- Keeps a bouncing tennis ball off the back of a spinning launch wheel.
- Datum: the wheel's axis, with the launching head at its steepest aim; x along the axis, y rearward, z up.
- Wheel: 125 mm across, 50 wide, centred between two plates whose inner faces are at x ±39.
- It mounts on the plate at x +39, which has M4 threads at (y 54, z -28) and (54, 0).
- A fixed deflector's lip hangs at (64, 51) in this position. Balls of 58 g drop just behind it.
- Balls up to 68.6 mm roll past below. Their centres follow a 300 mm arc about (-12, 202).
- The head also swings 30 degrees lower, and the part moves with it.
- 2,400 a year.

The guard must fill the space between wheel, lip and passing ball, and touch none of them. A single sheet does it: 2 mm DC01 steel, laser cut, bent once and powder coated.

The sheet stands at y 68, 5.5 mm behind the tread. At the steepest aim it is upright and almost under the lip, so a falling ball can only brush past its edge and not settle on it. At lower aims it leans forward.

It reaches from z -40 to 28. The lower edge clears the largest ball by at least 8 mm, and the opening under the lip is far too small for a ball.

A 24 mm deep flange takes both screws. The sheet ends 2 mm short of the opposite plate, so it needs fixing on one side only and does not have to match the exact distance between the plates.

The model, in OpenSCAD:

```openscad
// Hood. A sheet behind the upper wheel, with a flange on the motor plate.

$fn = 96;

SHEET = 2;
CLEAR_4 = 4.5;
HEAD_X = 39;
// from the upper wheel's axis; keeps a bouncing ball off that wheel's back
HOOD_Y = 68;
HOOD_ZS = [-40, 28];
HOOD_FLANGE = 46;
HOOD_SCREWS = [[54, -28], [54, 0]];

function arc(centre, r, from, to, steps = $fn / 4) =
    [for (i = [0:steps])
        let (a = from + (to - from) * i / steps)
        centre + r * [cos(a), sin(a)]];

// Section of a sheet of thickness t, bent to an inside radius t.
module bent(t) {
    centre = [HEAD_X - 2 * t, HOOD_Y - t];
    polygon(concat(
        [[HEAD_X, HOOD_FLANGE]],
        arc(centre, 2 * t, 0, 90),
        [[t - HEAD_X, HOOD_Y + t], [t - HEAD_X, HOOD_Y]],
        arc(centre, t, 90, 0),
        [[HEAD_X - t, HOOD_FLANGE]]
    ));
}

// Holes of diameter d along x, reaching depth to both sides of the origin.
module bores(places, d, depth) {
    rotate([90, 0, 90])
        for (p = places)
            translate(p)
                cylinder(d = d, h = 2 * depth, center = true);
}

x = HEAD_X - SHEET / 2;
low = HOOD_ZS[0];
high = HOOD_ZS[1];

difference() {
    translate([0, 0, low])
        linear_extrude(height = high - low)
            bent(SHEET);
    translate([x, 0, 0])
        bores(HOOD_SCREWS, CLEAR_4, SHEET);
}
```
